- Closes the rear of a round gearbox, carries its gear pins and output shaft end, and joins it to the motor.
- Datum: the rear end of the gearbox sleeve (25 mm outside, 24 mm bore, 12 mm long).
- Two M2 screws on a 17 mm circle, at 90° and 270°, come through the front cover and end 6.5 mm in front of the datum.
- Gear pins, 2.02 mm: at radius 6.80 mm, −21.5°, and radius 6.88 mm, 34.3°. Wheels 9.4 mm across turn on both; the first, on the −21.5° pin, starts 0.25 mm in front of the datum. On the 34.3° pin a 3 mm spacer comes first, 0.5 mm in front.
- Output shaft end, 1.97 mm, on the axis, 4.8 to 7.9 mm in front; 116 N sideways at 0.8 N m, and up to 164 N in a 2-second stall at 1.165 N m.
- Motor face 4.5 mm behind: boss 6.45 by 1.7 mm, M3 threads on a 17 mm circle at −54° and 126°, for M3 × 5 countersunk screws. Its 5.84 mm pinion reaches 1.5 mm in front.
- Greased, indoors; 50,000 a year.

Screws, shaft end and pins all need support at different heights, so I cast plate, posts and shaft support as one piece in zinc.

The wheels come within 2.12 mm of the axis, which rules out a full tower round the motor pinion. I stand half a tower on the far side, with an eye 3.6 mm across at its top that passes the wheels by 0.3 mm. The shaft bears on 2.3 mm of it: 116 / (1.97 × 2.3) = 26 MPa, to be tested for wear. In a stall it is 164 / (1.97 × 2.3) = 36 MPa, with the shaft at rest.

The posts are 4.4 mm at the foot with 1° of draft, and webs tie them to the spigot. They are cut to 11.95 mm, so the screws clamp the 12 mm sleeve. A 23.8 mm spigot centres the sleeve. It is interrupted at the first wheel, whose tips reach 11.5 mm from the axis.

Pin holes, the shaft's bore, post threads and the 6.5 mm motor pilot are cut. The motor screws' countersinks are cored.

The model, in CadQuery:

```python
"""Rear plate."""

import math
import cadquery as cq

BODY_D = 25
BOLT_R = 8.5  # M2 screws and motor screws
LEAD_IN = 0.3
EDGE_BREAK = 0.2
M2 = 2
REAMED_D = 2
MODULE = 0.4
MOTOR_TEETH = 12
WHEEL_TEETH = 22
PINION_TEETH = 10
PIN_RS = (MODULE * (MOTOR_TEETH + WHEEL_TEETH) / 2, 6.88)  # the second pin stands 0.08 farther out, for a pinion with more profile shift
PIN_PITCH = MODULE * (PINION_TEETH + WHEEL_TEETH) / 2
PIN_ANGLES = (-21.5, -21.5 + math.degrees(math.acos((PIN_RS[0] ** 2 + PIN_RS[1] ** 2 - PIN_PITCH**2) / (2 * PIN_RS[0] * PIN_RS[1]))))
PLATE_T = 4.5
PLATE_EDGE_R = 0.3
SLEEVE_L = 12
REAR_PLATE_AT = PLATE_T + SLEEVE_L
OUTER_DRAFT, CORE_DRAFT = 1, 3
SPIGOT_D, SPIGOT_BORE, SPIGOT_H = 23.8, 21.6, 0.8
SCREW_ANGLES = (90, 270)
CORING_R, CORING_DEPTH = 8, 2.7  # pockets that even out the walls
REAR_CORINGS, POST_CORING_D = ((170, 4.6), (222, 4.6)), 4
POST_L = SLEEVE_L - 0.05  # short, so that the screws clamp the sleeve
POST_D, POST_THREAD_L, POST_HOLE_DEPTH = 4.4, 6.4, 7.8
PAD_D, PAD_HS = 3.4, (0.2, 0.45)  # thrust pads round the pins
WHEEL_ROOM_W, SCREW_ROOM_W = 9, 5  # gaps in the rear plate's spigot, at the first wheel and at the motor screws
POST_WEB_W = 4  # it ties each post to the spigot
MOTOR_SCREW_ANGLES = (-54, 126)
MOTOR_SCREW_HEAD_D = 5.5
MOTOR_SCREW_SINK = 1.5
MOTOR_SCREW_HOLE_D, MOTOR_SCREW_SINK_D = 3.4, 5.7
PILOT_BORE, PILOT_CORE_D, PILOT_DEPTH = 6.5, 6.1, 7.5
STEADY_D, STEADY_EYE_D, STEADY_AT, STEADY_T, STEADY_ROOT_R = 10, 3.6, 8.9, 3, 0.4  # a hood over the motor pinion bears the output shaft's tail


def tan(degrees):
    return math.tan(math.radians(degrees))


def polar(radius, degrees):
    return radius * math.cos(math.radians(degrees)), radius * math.sin(math.radians(degrees))


def around(radius, angles, z=0):
    """Places on a circle."""
    return [(*polar(radius, angle), z) for angle in angles]


def pin_places(z=0):
    return [(*polar(radius, angle), z) for radius, angle in zip(PIN_RS, PIN_ANGLES)]


def section(corners):
    """The half section of a round piece, from corners (r, z) or (r, z, radius)."""
    points = [corner[:2] for corner in corners]
    half = cq.Sketch().polygon(points + points[:1])
    for r, z, radius in (corner for corner in corners if len(corner) == 3):
        half = half.reset().vertices(cq.selectors.NearestToPointSelector((r, z, 0))).fillet(radius)
    return half.reset()


def turned(corners):
    return cq.Workplane("XZ").placeSketch(section(corners)).revolve(360, (0, 0, 0), (0, 1, 0))


def tapered(d, z_from, z_to, draft):
    """A round core or post that is d across at z_from and narrows toward z_to."""
    return turned([(0, z_from), (d / 2, z_from), (d / 2 - abs(z_to - z_from) * tan(draft), z_to), (0, z_to)])


def plate_with_spigot():
    """The plain plate, before it is turned over: the outer face on z = 0, the sleeve's spigot on top."""
    rim, spigot, top = BODY_D / 2, SPIGOT_D / 2, PLATE_T + SPIGOT_H
    return turned([
        (0, 0), (rim - PLATE_T * tan(OUTER_DRAFT), 0, PLATE_EDGE_R), (rim, PLATE_T - EDGE_BREAK / 2), (rim - EDGE_BREAK / 2, PLATE_T),
        (spigot, PLATE_T), (spigot - (SPIGOT_H - LEAD_IN) * tan(CORE_DRAFT), top - LEAD_IN), (spigot - LEAD_IN, top),
        (SPIGOT_BORE / 2 + SPIGOT_H * tan(2 * CORE_DRAFT), top), (SPIGOT_BORE / 2, PLATE_T), (0, PLATE_T)])


def coring(d):
    """A cored pocket, down from z = 0."""
    return turned([(0, 0), (d / 2, 0), (d / 2 - CORING_DEPTH * tan(CORE_DRAFT), -CORING_DEPTH, 0.6), (0, -CORING_DEPTH)])


def drilled(d, depth, mouth=EDGE_BREAK):
    """A hole up from z = 0, with a chamfered mouth and the drill's point."""
    return turned([(0, 0), (d / 2 + mouth, 0), (d / 2, mouth), (d / 2, depth), (0, depth + d / 2 / tan(70))])


def motor_screw_seat():
    """The cored countersink of a motor screw, in from z = 0."""
    cone_from = MOTOR_SCREW_SINK - (MOTOR_SCREW_SINK_D - MOTOR_SCREW_HEAD_D) / 2
    cone_to = cone_from + (MOTOR_SCREW_SINK_D - MOTOR_SCREW_HOLE_D) / 2
    return turned([
        (0, 0), (MOTOR_SCREW_SINK_D / 2 + cone_from * tan(CORE_DRAFT), 0), (MOTOR_SCREW_SINK_D / 2, cone_from),
        (MOTOR_SCREW_HOLE_D / 2, cone_to), (MOTOR_SCREW_HOLE_D / 2 - (PLATE_T - cone_to) * tan(CORE_DRAFT), PLATE_T), (0, PLATE_T)])


def steady():
    """Half a tower on the side away from the pins, and the eye at its top. Its foot lies on z = 0, and it points to -z."""
    r, top, lean = STEADY_D / 2, STEADY_AT - REAR_PLATE_AT, 2 * OUTER_DRAFT
    tower = turned([(0, LEAD_IN), (r + STEADY_ROOT_R, LEAD_IN), (r + STEADY_ROOT_R, 0), (r, 0, 0.9 * STEADY_ROOT_R), (r + top * tan(lean), top, STEADY_ROOT_R), (0, top)])
    half_space = (
        cq.Workplane("XY")
        .box(BODY_D, BODY_D, 2 * BODY_D, centered=(False, True, True))
        .rotate((0, 0, 0), (0, 1, 0), -lean)
    )
    return tower.intersect(half_space).union(tapered(STEADY_EYE_D, top + STEADY_T, top, lean))


def pilot_core():
    """It makes the pilot and the hollow of the hood from the motor's side."""
    return tapered(PILOT_CORE_D, PLATE_T, STEADY_AT + STEADY_T - REAR_PLATE_AT, OUTER_DRAFT / 2)


def radial_bar(r_from, r_to, width, height, taper, angle):
    """A drafted bar that lies along a radius, down from z = 0."""
    return (
        cq.Workplane("XY")
        .workplane(invert=True)
        .center((r_from + r_to) / 2, 0)
        .rect(r_to - r_from, width)
        .extrude(height, taper=taper)
        .rotate((0, 0, 0), (0, 0, 1), angle)
    )


def rear_plate_casting():
    """The gear side lies on z = 0, and the posts point to -z."""
    casting = plate_with_spigot().mirror("XY", (0, 0, PLATE_T / 2))
    for angle, width in ((PIN_ANGLES[0], WHEEL_ROOM_W), *[(angle, SCREW_ROOM_W) for angle in MOTOR_SCREW_ANGLES]):
        casting = casting.cut(radial_bar(0, BODY_D, width, 2 * SPIGOT_H, -CORE_DRAFT, angle))
    for angle in SCREW_ANGLES:
        casting = casting.union(radial_bar(BOLT_R, (SPIGOT_D + SPIGOT_BORE) / 4, POST_WEB_W, SPIGOT_H, CORE_DRAFT, angle))
    for place in around(BOLT_R, MOTOR_SCREW_ANGLES):
        casting = casting.cut(motor_screw_seat().translate(place))
    for place in around(BOLT_R, SCREW_ANGLES):
        casting = casting.union(tapered(POST_D, 0, -POST_L, OUTER_DRAFT).translate(place))
    for place in around(BOLT_R, SCREW_ANGLES, PLATE_T):
        casting = casting.cut(coring(POST_CORING_D).translate(place))
    for place, height in zip(pin_places(), PAD_HS):
        casting = casting.union(tapered(PAD_D, 0, -height, 30).translate(place))
    casting = casting.union(steady().rotate((0, 0, 0), (0, 0, 1), 180 + sum(PIN_ANGLES) / 2))
    for angle, d in REAR_CORINGS:
        pocket = coring(d).rotate((0, 0, 0), (1, 0, 0), 180)
        casting = casting.cut(pocket.translate((*polar(CORING_R, angle), 0)))
    casting = casting.cut(pilot_core())
    return casting.cut(tapered(PILOT_BORE + 2 * LEAD_IN, PLATE_T, PLATE_T - 3 * LEAD_IN, 45))


plate = rear_plate_casting()
plate = plate.cut(
    cq.Workplane("XY", origin=(0, 0, PLATE_T - PILOT_DEPTH)).circle(PILOT_BORE / 2).extrude(PILOT_DEPTH)
)
for place in (*pin_places(-max(PAD_HS)), (0, 0, STEADY_AT - REAR_PLATE_AT)):
    plate = plate.cut(drilled(REAMED_D, PLATE_T + 1).translate(place))
for place in around(BOLT_R, SCREW_ANGLES, -POST_L):
    plate = plate.cut(drilled(M2, POST_THREAD_L).translate(place))
    plate = plate.cut(drilled(0.8 * M2, POST_HOLE_DEPTH).translate(place))

result = plate
```
